We need the piece by which a 5 kg stage light hangs upside down from a truss clamp. It sits under the steel floor of the lamp's base. Take the floor's underside as datum, with the origin midway between two M6 threads that stand 50 mm apart in it.

The clamp's M12 bolt goes through your part on the centre line and points away from the floor. Its head, 7.5 mm high and 18 mm across flats, has to sit between your part and the floor. When the lamp isn't hung it stands on feet 11 mm high, and nothing may touch the ground. Across the line of the threads you have 23 mm to either side of the centre.

The load is 50 N straight along the bolt, with a generous margin because people stand below. Indoor use, handled often. 3,000 a year.

The bolt's head must be captive in an 11 mm space, which suggests a hat-shaped strap: a crown for the bolt, two legs and two feet screwed to the floor.

I make it from 2 mm S235 steel, 32 mm wide. The gap under the crown is 8.2 mm high and 26 mm wide, so the 7.5 mm head goes in. With the crown's thickness the strap is 10.2 mm high and clears the ground by 0.8 mm.

The crown is weakest at its 13 mm bolt hole, where 19 mm of width is left. Taken as a beam of 28 mm span, it sees 50 x 28 / 4 = 350 N mm, or 28 N/mm². Yield is 235, a margin of eight.

Each leg has only 2.2 mm of flat between its bends. That is too short for an ordinary brake, so the laser-cut blank is formed in a simple press tool. Powder coating follows.

The model, in CadQuery:

```python
"""Hanging bracket."""

import cadquery as cq

THICK = 2
STRAP_PITCH = 50
STRAP_GAP = (26, 8.2)
BRACKET_W = 32
CLAMP_HOLE = 13  # for the M12 bolt of a truss clamp


def strap(width):
    """A hat section, with its crown on z = 0 and its feet against the chassis."""
    inside, high = STRAP_GAP[0] / 2, STRAP_GAP[1] + THICK
    end = STRAP_PITCH / 2 + 8
    half = (
        cq.Workplane("XZ")
        .lineTo(inside - THICK, 0)
        .tangentArcPoint((inside + THICK, 2 * THICK), relative=False)
        .lineTo(inside + THICK, high - 2 * THICK)
        .tangentArcPoint((inside + 2 * THICK, high - THICK), relative=False)
        .lineTo(end, high - THICK)
        .lineTo(end, high)
        .lineTo(inside + 2 * THICK, high)
        .tangentArcPoint((inside, high - 2 * THICK), relative=False)
        .lineTo(inside, 2 * THICK)
        .tangentArcPoint((inside - THICK, THICK), relative=False)
        .lineTo(0, THICK)
        .close()
        .extrude(width / 2, both=True)
    )
    holes = cq.Workplane("XY").rarray(STRAP_PITCH, 1, 2, 1).circle(3.3).extrude(high)
    return (
        half.mirror("YZ", union=True)
        .faces("<X or >X")
        .edges("|Z")
        .fillet(3)
        .cut(holes)
    )


bracket = strap(BRACKET_W).cut(
    cq.Workplane("XY").circle(CLAMP_HOLE / 2).extrude(THICK)
)

result = bracket
```
